Purpose: carry 8 A from a board hole to a plug's fork contact. Each module has 45, so 225,000 a year.

From the board's top as z = 0:

- The board is 1.6 mm thick, with a plated hole of 1.7 mm diameter. The pin is soldered underneath.
- A plastic floor from z = 1.2 to 3 has a square hole of 0.94 mm. The pin comes in from above and must then stay put both ways, before and after soldering. Below the floor there is a recess 2.6 mm wide in y. There and above the floor, the nearest wall in x is 1.3 mm from the pin's axis.
- The fork comes down from above to z = 4.3, gripping in the y direction at z = 5.4. It is 0.7 mm open and should be spread by 0.3 mm. Its gripping faces slide on the pin at every mating, so those faces must be smooth.
- The shroud's rim is at z = 12; stay below it.

A plug pulls or pushes on one pin with about 10 N.

A fork 0.7 mm open that is to be spread by 0.3 mm wants a pin 1 mm thick. I make the pin 1 mm square: 8 A/mm² at full load, over a short length that ends in solder.

It is blanked from 1 mm brass C260 strip, coined at the top and tinned. The blank's outline lies in x, so the smooth rolled faces of the strip point in y, where the fork slides. The cut edges along the sides don't touch it, and bevels keep those of the top end off its gripping faces.

The same outline gives the hold in the plastic. A collar 2.4 mm wide lands on the floor at z = 3. Barbs standing out 0.2 mm a side catch beneath it at z = 1.2, so the floor is caught between them.

The top ends in a point at z = 10, 2 mm below the rim. The blank's outline narrows the pin only in x. With that alone the end is still 1 mm thick in y, so the fork, 0.7 mm open, rides over its sharp cut edges at every mating, and they scrape the gripping faces. The top therefore has a smooth coined bevel on both rolled faces as well, 0.25 mm deep over the last 0.6 mm: that leaves an end 0.5 mm thick, which enters the fork freely. The tail reaches z = −3.5, 1.9 mm beyond the board, with a point to find the hole. Its diagonal of 1.4 mm leaves room for solder.

CAD program (build123d, mm):

```python
"""Header pin. The plug's fork grips its rolled faces."""

from build123d import *

TAIL = 3.5
BARB = 0.2
HEADER_FLOOR = 3
PIN = 1
PIN_TOP = 10
PIN_SEAT = 1.2


def symmetric(half):
    """A closed outline from its right half."""
    return half + [(-u, *rest) for u, *rest in reversed(half) if u]


PIN_BLANK = symmetric([
    (0.3, -TAIL, 0), (PIN / 2, 0.6 - TAIL, 0), (PIN / 2, 0.3, 0), (PIN / 2 + BARB, PIN_SEAT, 0), (PIN / 2, PIN_SEAT, 0),  # tail and barb
    (PIN / 2, HEADER_FLOOR, 0), (1.2, HEADER_FLOOR, 0), (1.2, HEADER_FLOOR + 0.9, 0), (PIN / 2, HEADER_FLOOR + 1, 0),  # collar
    (PIN / 2, PIN_TOP - 0.6, 0), (0.25, PIN_TOP, 0)])


def outline(corners, plane=Plane.XY):
    """A face from its corners (u, v) or (u, v, radius)."""
    with BuildSketch(plane) as sketch:
        with BuildLine():
            Polyline([corner[:2] for corner in corners], close=True)
        make_face()
        for u, v, *radius in corners:
            if any(radius):
                fillet(sketch.vertices().sort_by_distance((u, v, 0))[0], radius[0])
    return sketch.sketch


with BuildPart() as pin:
    extrude(outline(PIN_BLANK, Plane.XZ), PIN / 2, both=True)
    for side in (-1, 1):  # coined bevels on the rolled faces lead the fork on
        bevel = [(side * 0.25, PIN_TOP), (side * PIN / 2, PIN_TOP - 0.6), (side * PIN / 2, PIN_TOP)]
        extrude(outline(bevel, Plane.YZ), PIN, both=True, mode=Mode.SUBTRACT)

result = pin.part
```
